Folding propeller blades on a drone turn on two 8 mm shoulder screws, 36 mm either side of the rotor's axis. A hub base holds the lower ends of the screws; this part holds them above the blades. It rests on the base's central block, 36 x 26 mm, and four M4 screws at (±12.5, ±8.5) pass through both. At 4,400 rpm each blade pulls outward with 3.2 kN, of which about 1.7 kN comes here. The pivots' heads are 13 mm across. Any piece must fit any base in field repairs, where the lower seats are 8.05 mm and held to a position of 0.05 mm. The screws' shoulders measure 7.97 mm. Supply 1,600 a year for outdoor use in chemical mist.

The two blades pull against each other, so the part is a flat tie. I cut it from 4 mm 6061-T6, 26 mm wide with round ends about the pivots.

Each pivot presses on 8 x 4 mm of metal: 1.7 kN / 32 mm² = 53 MPa. The narrowest section is at the middle, beside a 12 mm hole, where 56 mm² carries the same pull at 30 MPa. Both leave room for repeated starts.

Laser-cut holes aren't good enough for the pivots. These two are reamed to 8 H7 and held to a position of 0.05 mm, so that the screws find their seats in any base. A 7.97 mm shoulder has 0.03 mm of play here and 0.08 mm in its seat, 0.11 mm in all, against 0.10 mm for the position tolerances of bar and base together. The four M4 holes are 4.5 mm clearance holes and leave the locating to the pivots.

The part in FreeCAD (millimetres):

```python
"""Hub bar."""

import FreeCAD as App
import Part
from FreeCAD import Vector

HUB_W = 26
HUB_BAR_T = 4
PIVOT_X = 36
PIVOT_D = 8
HUB_SCREWS = [(x, y) for x in (-12.5, 12.5) for y in (-8.5, 8.5)]
CLEAR = {3: 3.4, 4: 4.5, 5: 5.5, 6: 6.6}


def drill(x, y, d):
    return Part.makeCylinder(d / 2, HUB_BAR_T + 2, Vector(x, y, -1))


def hub_outline():
    r = HUB_W / 2
    bottom_left = Vector(-PIVOT_X, -r, 0)
    bottom_right = Vector(PIVOT_X, -r, 0)
    top_right = Vector(PIVOT_X, r, 0)
    top_left = Vector(-PIVOT_X, r, 0)
    return Part.Face(Part.Wire([
        Part.LineSegment(bottom_left, bottom_right).toShape(),
        Part.Arc(bottom_right, Vector(PIVOT_X + r, 0, 0), top_right).toShape(),
        Part.LineSegment(top_right, top_left).toShape(),
        Part.Arc(top_left, Vector(-PIVOT_X - r, 0, 0), bottom_left).toShape(),
    ]))


HUB_BAR_HOLES = [*[(x, 0, PIVOT_D) for x in (-PIVOT_X, PIVOT_X)],
                 *[(x, y, CLEAR[4]) for x, y in HUB_SCREWS]]

bar = hub_outline().extrude(Vector(0, 0, HUB_BAR_T))
bar = bar.cut(drill(0, 0, 2 * 6))
for x, y, d in HUB_BAR_HOLES:
    bar = bar.cut(drill(x, y, d))

result = bar
Part.show(result)
```
